A milling machine's power feed must stop at a place that the operator chooses. Two of these parts, set along the table's side, first trip a limit switch and then meet a fixed stop. Measure from the table's side face and from the centreline of its slot.
- The slot is a T-slot with a 10 mm throat and lips 4 mm thick. A nut in it has two M8 threads, 24 mm apart.
- The fixed stop covers 1 to 10 mm out from the side, and reaches from far below the centreline to 8 mm above it.
- The switch's plunger, 8 mm thick, has its axis on the centreline, 16 mm out.
- The feed's slipping clutch lets at most 4.1 kN reach the stop.
- Lock bars swing past 22 mm out.
- The operator shifts it with a hexagon key, among chips and oil.
- 600 a year.

The dog has to stay put under 4.1 kN, yet slide along when it is loosened, so friction holds it. Two M8 screws at 20 kN each clamp the slot's lips between dog and nut: 2 x 20 kN x 0.15 x 2 faces = 12 kN, about three times the load. One screw would hold 6 kN, and only 4 kN if oil lowers the friction to 0.1.

It is a block of 48 x 20 x 18 mm, milled from C45 bar and blackened. With its 20 mm of height it reaches 5 mm past the throat on each side. Its square end meets the stop over 18 x 9 mm, so 4,100 N / 162 mm² = 25 MPa.

With 18 mm of thickness the end reaches 2 mm past the plunger's axis, and still passes the lock bars with 4 mm to spare. The screw heads are sunk: 7 mm of steel remain under them, and they end 3 mm below the surface, clear of the bars.

CAD program (OpenSCAD, mm):

```openscad
// Table dog. Two M8 at 20 kN hold 12 kN by friction, three times what the feed's overload clutch passes.

$fn = 96;

CLEAR = 9;  // M8 clearance hole
COUNTERBORE = 14;
DOG = [48, 20, 18];
DOG_SCREWS = [[-12, 0], [12, 0]];
DOG_GRIP = 7;
eps = 0.01;

module counterbore(seat, end) {
    translate([0, 0, -eps])
        cylinder(d = CLEAR, h = seat + 2 * eps);
    translate([0, 0, seat])
        cylinder(d = COUNTERBORE, h = end - seat + eps);
}

module dog() {
    thick = DOG[2];
    difference() {
        translate([-DOG[0] / 2, -DOG[1] / 2, 0])
            cube(DOG);
        for (p = DOG_SCREWS)
            translate(p)
                counterbore(DOG_GRIP, thick);
    }
}

dog();
```
